One removable pin, used in two places on a towed rake, is wanted so that owners need only one spare.

- Place one: three plates lying together, 25.4 mm in all, with 12.5 mm holes. The pin stops the lower two turning against the top one, with 2.9 kN across the joint.
- Place two: two plates with a 12.3 mm space between, 25.0 mm over all, with the same holes. A lever in the space presses on the pin with up to 1 kN.
- It is put in and drawn by hand, with gloves on, from one side only.
- It must not fall through, nor shake out at 16 km/h. A standard 2.5 mm R-clip is available.
- Mud and rain.
- 6,000 a year, two per rake.

Bent rod gives shank, stop and handle in one piece, with no head to weld. The rod is 11.112 mm S355, loose enough in a 12.5 mm hole to draw when muddy. Its 97 mm² section sees 30 MPa from the 2.9 kN, and the lever's 1 kN bends it far less than it can bear.

The shank is 34 mm long below a 17 mm radius bend, followed by 21 mm of straight handle. The bend enters the hole by about 3.7 mm and then jams on its edge, which stops the pin. The clip's 3 mm hole is 25 mm down the shank, so it comes out about 3 mm beyond the thicker stack and under 4 mm beyond the thinner.

Both ends have 1 mm chamfers; the lower one helps the shank find the holes. The pin is zinc plated after drilling.

The part in OpenSCAD (millimetres):

```openscad
// Lock pin. The shank runs down from the origin; the handle points along x.

$fn = 96;

PIN_D = 11.112;
PIN_L = 34;
PIN_R = 17;
PIN_HANDLE = 21;
PIN_CHAMFER = 1;
PIN_CLIP_AT = 25;
CLIP_HOLE = 3;

eps = 0.01;

// Straight rod along z, chamfered at z = 0, reaching eps into the bend.
module rod(length) {
    rotate_extrude()
        polygon([
            [0, 0],
            [PIN_D / 2 - PIN_CHAMFER, 0],
            [PIN_D / 2, PIN_CHAMFER],
            [PIN_D / 2, length + eps],
            [0, length + eps]
        ]);
}

// Quarter bend from the top of the shank to the start of the handle.
module bend() {
    translate([PIN_R, 0, 0])
        rotate([90, 0, 0])
            rotate([0, 0, 90])
                rotate_extrude(angle = 90)
                    translate([PIN_R, 0])
                        circle(d = PIN_D);
}

module clip_hole() {
    translate([-PIN_D, 0, -PIN_CLIP_AT])
        rotate([0, 90, 0])
            cylinder(d = CLIP_HOLE, h = 2 * PIN_D);
}

module pin() {
    difference() {
        union() {
            translate([0, 0, -PIN_L])
                rod(PIN_L);
            bend();
            translate([PIN_R + PIN_HANDLE, 0, PIN_R])
                rotate([0, -90, 0])
                    rod(PIN_HANDLE);
        }
        clip_hole();
    }
}

pin();
```
